40,000 a year, two for each pipette. The part carries 5 V at about 160 mA from a charging stand into the handle, one contact on each side.

Measured outward from the handle's middle plane, the stand's spring touches at 19 mm. The handle's side is at about 16.5. From there a groove 1.4 mm wide and 1.4 high runs inward to 13.4, open below until the lower shell's flat rim closes it at assembly. Behind it is a pocket 2 mm long and 2.4 wide; its roof is 1.8 above the rim's level, and it stays open below. A wire is soldered on inside.

The contact must be held both ways with no fastener of its own, slide past the stand's spring without catching, and stay bright under ethanol wipes.

A groove that closes at assembly can hold a spool shape, so the contact needs no glue or screw. The neck is 1.4 mm across and 3.4 long and fills the groove. A collar of 2.1 mm, 1 mm long, sits in the pocket and stops it from being pulled out; the 2.4 mm head stops it from going in.

All of this is round, so it is turned from bar in free-cutting brass, which also solders well. Gold over nickel keeps the surface bright and its resistance low.

The head stands 2.2 mm out from the neck, to 19 mm from the middle plane. Its edge is rounded at 1 mm, nearly its whole radius, so the stand's spring rides up over it.

The part in CadQuery (millimetres):

```python
"""Contact. Z points out of the handle; Z = 0, where the neck meets the head, lies 16.8 mm from the handle's middle plane."""

import cadquery as cq

CONTACT_D = 2.4
CONTACT_HEAD = 2.2
CONTACT_ROUND = 1
CONTACT_NECK, CONTACT_GRIP, CONTACT_COLLAR = 1.4, 3.4, (2.1, 1)

r, neck, collar, end = CONTACT_D / 2, CONTACT_NECK / 2, CONTACT_COLLAR[0] / 2, -CONTACT_GRIP - CONTACT_COLLAR[1]

result = (
    cq.Workplane("XZ")
    .polyline([
        (0, end), (collar, end), (collar, -CONTACT_GRIP), (neck, -CONTACT_GRIP),
        (neck, 0), (r, 0), (r, CONTACT_HEAD), (0, CONTACT_HEAD),
    ])
    .close()
    .revolve(360, (0, 0, 0), (0, 1, 0))
    .faces(">Z")
    .edges()
    .fillet(CONTACT_ROUND)
)
```
